Each of a sweeper's two ground wheels drives a roller by gears, and must follow the ground without leaving mesh, so its arm swings about the roller's axis. That pivot is a fixed 20 mm stub between two walls 25 mm apart. From the pivot, the wheel's axis lies 49.2 mm behind and 26 mm up: a shoulder screw with 13 mm of M8 thread, carrying the wheel's middle 26.5 mm outside the arm's. A coil spring, 20 mm outside and 16.4 mm inside, pushes rearward 38 mm above the pivot, its moving end 12.3 mm ahead of it, with 45 N at rest and about 63 N when the wheel is fully up. The wheel swings 9 degrees down and 18 up; the housing ends 62 mm behind and 64 mm above the pivot. Four arms a year, in dust and damp.

Pivot, wheel and spring form a triangle, so the arm is a bell crank: a bar 18 mm high runs back to the wheel, and a lever rises to the spring. At rest the spring presses the wheel down with 45 × 38 / 49.2 = 35 N.

The wheel stands 26.5 mm to one side and tries to tilt the arm. The best answer is a long bearing, so I make the arm 24.4 mm wide and leave 0.3 mm to each wall. Its bore is 20.3 mm in a ring 32 mm across.

PA12, printed from powder, runs directly on the stub; the motion is small and slow. It wouldn't hold an M8 thread for long, so a 9 mm hole takes a threaded insert for the wheel's screw.

A 14 mm stud, 4 mm long, keeps the spring centred on its flat seat. A triangular window is left open inside the lever.

The part in FreeCAD (millimetres):

```python
"""Wheel arm. It swings about the roller's axis, so that the gears stay in mesh; a spring on its lever presses the wheel to the ground.
x runs forward and z up from the floor; the pivot's axis is at x = -191.8, z = 54, and y = 0 is the middle of the arm's width."""

import math
import FreeCAD as App
import Part
from FreeCAD import Vector

WALL = 3
MODULE = 1.25
WHEEL_TEETH = 65
PINION_TEETH = 24
SWEEP_WHEEL_X = -241
SWEEP_WHEEL_D = 160
ROLLER_D = 114
ROLLER_PRESS = 3
SWEEP_WHEEL_Z, ROLLER_Z, ARM_L = SWEEP_WHEEL_D / 2, ROLLER_D / 2 - ROLLER_PRESS, MODULE * (WHEEL_TEETH + PINION_TEETH) / 2
ARM_RISE = math.degrees(math.asin((SWEEP_WHEEL_Z - ROLLER_Z) / ARM_L))
ROLLER_X = SWEEP_WHEEL_X + ARM_L * math.cos(math.radians(ARM_RISE))
ARM_W = 24.4
ARM_LEVER = 38
ARM_PIVOT = 20
ARM_SPRING_D = 20
ARM_SPRING_L = 55
STRAP_X = -83
STRAP_SCREWS = 80
ARM_SEAT_X = STRAP_X - STRAP_SCREWS / 2 - WALL / 2  # the spring's fixed end, on a rib of the housing
X = Vector(1, 0, 0)
Y = Vector(0, 1, 0)


def prism(points):
    """A polygon of (x, z) points, across the arm's width."""
    corners = [Vector(x, -ARM_W / 2, z) for x, z in points]
    return Part.Face(Part.makePolygon(corners + corners[:1])).extrude(Y * ARM_W)


pivot, axle = Vector(ROLLER_X, -ARM_W / 2, ROLLER_Z), Vector(SWEEP_WHEEL_X, -ARM_W / 2, SWEEP_WHEEL_Z)
seat, top = ARM_SEAT_X - ARM_SPRING_L, ROLLER_Z + ARM_LEVER + ARM_SPRING_D / 2 + 1

# the bar from the pivot to the axle, round at the axle
along = (axle - pivot).normalize()
side = along.cross(Y) * 9
bar = Part.Face(Part.Wire([
    Part.LineSegment(pivot + side, axle + side).toShape(),
    Part.Arc(axle + side, axle + along * 9, axle - side).toShape(),
    Part.LineSegment(axle - side, pivot - side).toShape(),
    Part.LineSegment(pivot - side, pivot + side).toShape(),
])).extrude(Y * ARM_W)

tip = SWEEP_WHEEL_X + 6
lever = prism([(seat, ROLLER_Z), (seat, top), (seat - 10, top), (tip, SWEEP_WHEEL_Z)])

# the lever's window: three sides, each 11 in from the lever's edge
inset = 11
upper = (top - SWEEP_WHEEL_Z) / (seat - 10 - tip)
lower = (ROLLER_Z - SWEEP_WHEEL_Z) / (seat - tip)
upper_drop, lower_lift = inset * math.hypot(1, upper), inset * math.hypot(1, lower)
right = seat - inset
left = tip + (upper_drop + lower_lift) / (upper - lower)
window = prism([
    (right, SWEEP_WHEEL_Z + lower * (right - tip) + lower_lift),
    (right, SWEEP_WHEEL_Z + upper * (right - tip) - upper_drop),
    (left, SWEEP_WHEEL_Z + upper * (left - tip) - upper_drop),
])
window = window.makeFillet(1, [e for e in window.Edges if e.BoundBox.YLength > ARM_W / 2])

arm = bar.multiFuse([
    lever,
    Part.makeCylinder(ARM_PIVOT / 2 + 6, ARM_W, pivot, Y),
    Part.makeCylinder((ARM_SPRING_D - 6) / 2, 4, Vector(seat, 0, ROLLER_Z + ARM_LEVER), X),
]).removeSplitter()
arm = arm.cut(window)
arm = arm.cut(Part.makeCylinder(ARM_PIVOT / 2 + 0.15, ARM_W, pivot, Y))
arm = arm.cut(Part.makeCylinder(4.5, ARM_W, axle, Y))  # for an M8 insert

result = arm.removeSplitter()
Part.show(result)
```
